The knee of a walking robot is a universal joint, which can fold sideways as well as fore and aft. This part must stop the sideways movement between the joint's cross and the shin, without play. Distances are below the cross's centre.

- Cross: flat underside, 16 mm across, at 8.5 mm, with a central M6 thread 8 mm deep.
- Shin: square tube with a 23 mm bore, its mouth at 31 mm.
- A 3 mm spring pin crosses the tube from front to back at 44.5 mm, on the centre line.
- Sideways moment: 5.4 N m in a step, 13.5 N m from a 30 N knock at the foot.
- It is fitted to the cross on the bench, before the cross is laid into the shin from above.
- Two a year.

Friction in a clamp could slip, so the lock holds by shape. A slot 3 mm wide and 5.5 mm deep in its lower end drops over the shin's pin and grips it. A knock of 13.5 N m becomes 13.5 / 0.0445 = 303 N there, shared by two tube walls.

It is milled from 6061: first the foot with its bores and slot, then the neck. The foot is 22.7 mm square and 16 mm high, which leaves 0.15 mm to each side in the tube and keeps the lock from turning. Small chamfers lead foot and slot in.

The neck is 16 mm in diameter, to use all of the cross's flat. The knock bends it with 303 × 36 mm = 10.9 N m at that face, which the M6 screw resists over 8 mm with about 1.4 kN of tension. The screw's head sits up an 11 mm bore, leaving 13 mm under it, so that an M6 x 20 enters the cross by 7 mm.

The part in CadQuery (millimetres):

```python
"""Knee lock. Keeps the knee from folding sideways. Its neck is screwed to the cross, its square foot stands in the shin, and its slot
grips the shin's upper spring pin without play, so that the tube's walls take the load edgewise.
Its lower end is z = 0, 48 mm below the cross's centre, and z runs up toward the cross"""

import cadquery as cq

TUBE = 25.4
HALF = TUBE / 2
WALL = 1.2
CLEAR_M6 = 6.6
PIN_D = 3
CROSS_HUB_H = 17
LOCK_END, LOCK_FOOT, LOCK_NECK_D = 48, 16, 16
LOCK_LENGTH = LOCK_END - CROSS_HUB_H / 2
LOCK_GRIP, LOCK_BORE = 13, 11  # under its screw's head, and round it
FORK_PIN = 44.5
LOCK_SLOT = LOCK_END - FORK_PIN + PIN_D / 2 + 0.5  # its depth: the knee lock straddles the shin's upper pin
SPIGOT = TUBE - 2 * WALL - 0.3
SPIGOT_R = 2
LEAD_IN = 0.5

neck = cq.Workplane("XY").circle(LOCK_NECK_D / 2).extrude(LOCK_LENGTH)
slot = cq.Workplane("XZ").rect(PIN_D, 2 * LOCK_SLOT).extrude(HALF, both=True)
slot_lead_in = cq.Workplane("XZ").polygon(4, PIN_D + 2 * LEAD_IN).extrude(HALF, both=True)

lock = (
    cq.Workplane("XY")
    .rect(SPIGOT, SPIGOT)
    .extrude(LOCK_FOOT)
    .edges("|Z")
    .fillet(SPIGOT_R)
    .faces("<Z")
    .edges()
    .chamfer(LEAD_IN)
    .union(neck)
    .faces("<Z")
    .workplane(origin=(0, 0, 0))
    .cboreHole(CLEAR_M6, LOCK_BORE, LOCK_LENGTH - LOCK_GRIP)
    .cut(slot)
    .cut(slot_lead_in)
)

result = lock
```
